- Gives the line against which the tilt angle of a drill press table is read.
- It sits on the rim of the iron disc that tilts with the table: 86 mm in diameter, with about 12 mm of plain width next to the joint face. That face is the datum.
- Across the joint, on a fixed disc of the same diameter, lies a curved scale. It starts 0.3 mm from the face and stands 0.6 mm above its rim. Its ticks are 0.3 mm wide and 1.9 mm apart.
- The line must point to zero when the table is square to the spindle, although the castings vary a little.
- 5,000 a year. It bears no load, but is touched by hands and wetted by cutting fluid.

A line cast or cut into the disc would carry every error of the castings into the reading. A separate strip can be glued on where the scale shows zero with the table square, so it has no holes that would fix its place.

The strip is rolled to 86 mm and is 0.6 mm thick. Its face thus stands as high as the scale's, and the reading does not shift when seen from the side. It is 6 mm wide and covers 32° of the rim, about 24 mm, which gives the adhesive some 145 mm².

The single line is 0.3 mm wide, like the scale's ticks, and 0.3 mm deep, so that wiping does not remove it. It starts at the edge beside the scale and is 5 mm long.

Aluminium 5052 is easily rolled and resists cutting fluid. A laser engraves and cuts the strip. After rolling it is tumbled to blunt its edges, which its thickness allows.

The model, in build123d:

```python
"""Tilt pointer, rolled about the disc's axis, z. Its edge beside the scale lies on z = 0, 0.3 mm from the joint face, and z points away from the joint."""

import math
from build123d import *

TILT_DISC_D = 86
TICK_DEEP = 0.3
TICK_W = 0.3
TILT_POINTER_SPAN, TILT_POINTER_W, TILT_MARK = 16, 6, 5
TILT_SCALE_T = 0.6  # of scale and pointer: stiff enough to be tumbled
CUT = Mode.SUBTRACT


def outline(corners, plane=Plane.XY, grow=0):
    """A closed sketch through corners (u, v) or (u, v, radius), grown all round if asked."""
    points, ends = [Vector(c[0], c[1]) for c in corners], []
    for k, corner in enumerate(corners):
        p = points[k]
        a, b = (points[k - 1] - p).normalized(), (points[(k + 1) % len(points)] - p).normalized()
        if len(corner) == 2:
            ends.append((p, None, p))
        else:
            r, half = corner[2], math.acos(a.dot(b)) / 2
            ends.append((p + a * (r / math.tan(half)), p + (a + b).normalized() * (r / math.sin(half) - r), p + b * (r / math.tan(half))))
    with BuildSketch(plane) as sketch:
        with BuildLine():
            for (start, middle, end), following in zip(ends, ends[1:] + ends[:1]):
                if middle is not None:
                    ThreePointArc(start, middle, end)
                if (following[0] - end).length > 1e-5:
                    Line(end, following[0])
        make_face()
        if grow:
            offset(amount=grow, kind=Kind.INTERSECTION)
    return sketch.sketch


def oblong(u0, u1, v0, v1, r=0):
    return [(u, v, r) if r else (u, v) for u, v in ((u0, v0), (u1, v0), (u1, v1), (u0, v1))]


def block(x0, x1, y0, y1, z0, z1, mode=Mode.ADD):
    with Locations(((x0 + x1) / 2, (y0 + y1) / 2, (z0 + z1) / 2)):
        Box(abs(x1 - x0), abs(y1 - y0), abs(z1 - z0), mode=mode)


def band(r, thickness, z, width, start, sweep_angle):
    """A strip rolled to the inner radius r about z."""
    revolve(outline(oblong(r, r + thickness, z, z + width), Plane.XZ.rotated((0, 0, start))), Axis.Z, sweep_angle)


r = TILT_DISC_D / 2
with BuildPart() as pointer:
    band(r, TILT_SCALE_T, 0, TILT_POINTER_W, -TILT_POINTER_SPAN, 2 * TILT_POINTER_SPAN)
    block(r + TILT_SCALE_T - TICK_DEEP, r + 1, -TICK_W / 2, TICK_W / 2, 0, TILT_MARK, CUT)

result = pointer.part
```
